Four small clips, 480 a year, keep the round polycarbonate window of a spin coater's lid in its recess without hindering it from swelling in solvent vapour. Measured inward from an M3 threaded hole in the lid's aluminium ring, the recess begins at 3 mm, the 3 mm thick window at 3.5 mm, and the ledge that supports it is flat up to 8.7 mm; window and ring are flush on top, with at least 9 mm free above them. When the lid is tipped open past upright, the window and its fittings, less than 4 N in all, lean against the clips.

The clip only has to overlap the window's edge, so a flat piece is enough: ring and window are flush, and one plane bears on both. I cut it by laser from 1.5 mm 304 sheet, then tumble and passivate it. It needs no bend and no tool of its own.

A 3.4 mm hole takes the M3 screw in the ring, so no screw fixes the window's edge, which can grow into its 0.5 mm gap. From the hole's centre the clip reaches 8.5 mm inward. It covers 5 mm of the window and stops 0.2 mm before the ledge's flat does, so it always presses over solid support.

The width is 6.5 mm, round at the screw's end and with 1 mm corner radii at the other. Even if one clip carried all 4 N at its tip, the section beside the hole would see 4 x 8.5 / 1.16 mm³ = 29 MPa.

CAD program (CadQuery, mm):

```python
"""Pane clip. Reaches along -x over the pane's edge, and leaves the pane free to swell."""

import cadquery as cq

CLEAR = {3: 3.4, 4: 4.5, 5: 5.5, 6: 6.6}  # ISO 273, medium
EDGE = 0.5
PANE_CLIP_W = 6.5
PANE_CLIP_REACH = 8.5
PANE_CLIP_T = 1.5

clip = (
    cq.Workplane("XY")
    .moveTo(0, -PANE_CLIP_W / 2)
    .threePointArc((PANE_CLIP_W / 2, 0), (0, PANE_CLIP_W / 2))
    .lineTo(-PANE_CLIP_REACH, PANE_CLIP_W / 2)
    .lineTo(-PANE_CLIP_REACH, -PANE_CLIP_W / 2)
    .close()
    .extrude(PANE_CLIP_T)
    .edges("|Z and <X")
    .fillet(2 * EDGE)
    .faces(">Z")
    .workplane(origin=(0, 0, 0))
    .hole(CLEAR[3])
)

result = clip
```
